- Closes one end of a brake adjuster's barrel, guides the shaft that passes through, and takes its thrust, up to 1.9 kN outward.
- Datum: barrel's end face on the shaft axis; depths inward.
- Barrel: 39 mm counterbore, 2 mm deep; thread M36 x 1.5 to depth 14.
- Shaft: 13.9 mm, turning and sliding 0.7 mm inward. O-ring of 1.5 mm cord in an 11.6 mm groove, depth 4.6 to 6.6.
- A 12 mm socket, 20 mm outside, must reach depth 3.5.
- Thrust washer and needle bearing, 28 mm outside, 3 mm thick together, from depth 8.5. They may hang 0.55 mm off centre when the cap goes on.
- Beyond them a ring, 28 mm across from depth 11.5 and 33 mm from depth 13.
- Must never work loose; salt water outside.
- Yearly need: 100,000.

Shaft guide, seal and bearing seat must share one axis, so bore, recess, thread and flange are finished in one holding. The blank is cold formed in 23MnB4 bolt steel, and the cap is zinc plated.

The 38.95 mm flange centres the cap and is tightened on its seat, so the bearing's depth needs no setting. Two 3.5 mm holes take a pin spanner.

A 22 mm well gives the socket its room. Behind it the 14 mm bore squeezes the O-ring from 1.5 to 1.2 mm, and still covers the groove when the shaft has slid.

The bearing's recess is 28.2 mm across. Its 0.8 mm lead-in gathers pieces up to 0.9 mm off centre, more than the 0.55 mm expected.

Against loosening, a 2.5 mm hole is drilled at radius 17.4 mm once the cap is tight, through its flange into both threads, for a drive rivet. The hole lets salt water past the flange, so the cap's thread is set in sealant.

The model, in OpenSCAD:

```openscad
/*
Hex cap.

Heights run inward from the cap's outer face, which stands 0.5 mm outside the barrel's end face.
HEX_SIDE, HEX_BASE, BEARING_X and CAP_X are stations on the shaft's axis, where the barrel's end face lies at -59.
*/

$fn = 96;
eps = 0.01;

HEX_SIDE = -59;
HEX_BASE = -55.5;
WELL_D = 22;
NECK_D = 14;
PLAY = 0.05;
BEARING_X = -50.5;
BEARING_D = 28;
// the hex cap's lead-in lifts washer and bearing off the shaft's neck and centres them
GUIDE_R = BEARING_D / 2 + 0.1;
GUIDE_LEAD = 0.8;
FLANGE_SEAT = 39;
FLANGE_H = 2.5;
SEAT_DEEP = 2;
CAP_D = 36;
CAP_H = 12.5;
RIVET_R = 17.4;
RIVET_ANGLE = 200;
RIVET_D = 2.5;
RIVET_HOLE = 6.5;
FLANGE_D = FLANGE_SEAT - PLAY;
CAP_X = HEX_SIDE + SEAT_DEEP - FLANGE_H;

function polar(r, angle) = [r * cos(angle), r * sin(angle)];

RIVET_AT = polar(RIVET_R, -RIVET_ANGLE);

// Revolves a list of [radius, height] about the z axis of a place.
module turned(profile, at = [0, 0]) {
    translate([at[0], at[1], 0])
        rotate_extrude()
            polygon(profile);
}

function drilled(d, depth) = [[0, -eps], [d / 2, -eps], [d / 2, depth], [0, depth + 0.3 * d]];

CAP_RELIEF = CAP_D / 2 - 1.1;
CAP_OUTSIDE = [
    [FLANGE_D / 2 - 0.4, 0],
    [FLANGE_D / 2, 0.4],
    [FLANGE_D / 2, FLANGE_H],
    [CAP_RELIEF, FLANGE_H],
    [CAP_RELIEF, FLANGE_H + 2.5],
    [CAP_D / 2, FLANGE_H + 2.5],
    [CAP_D / 2, CAP_H - 1],
    [CAP_D / 2 - 1, CAP_H]
];
HEX_CAP = [
    [NECK_D / 2, HEX_BASE - CAP_X],
    [WELL_D / 2 - 0.5, HEX_BASE - CAP_X],
    [WELL_D / 2, HEX_BASE - CAP_X - 0.5],
    [WELL_D / 2, 0],
    each CAP_OUTSIDE,
    [GUIDE_R + GUIDE_LEAD, CAP_H],
    [GUIDE_R, CAP_H - GUIDE_LEAD],
    [GUIDE_R, BEARING_X - CAP_X],
    [NECK_D / 2 + 0.4, BEARING_X - CAP_X],
    [NECK_D / 2, BEARING_X - CAP_X - 0.8]
];

// for a pin spanner
SPANNER_HOLES = [for (a = [90, 270]) polar(14, a - RIVET_ANGLE)];
SPANNER_D = 3.5;
SPANNER_H = 3;

module spanner_holes() {
    for (p = SPANNER_HOLES)
        translate([p[0], p[1], -eps])
            cylinder(d = SPANNER_D, h = SPANNER_H + eps);
}

module cap() {
    difference() {
        turned(HEX_CAP);
        spanner_holes();
        turned(drilled(RIVET_D, RIVET_HOLE), RIVET_AT);
    }
}

cap();
```
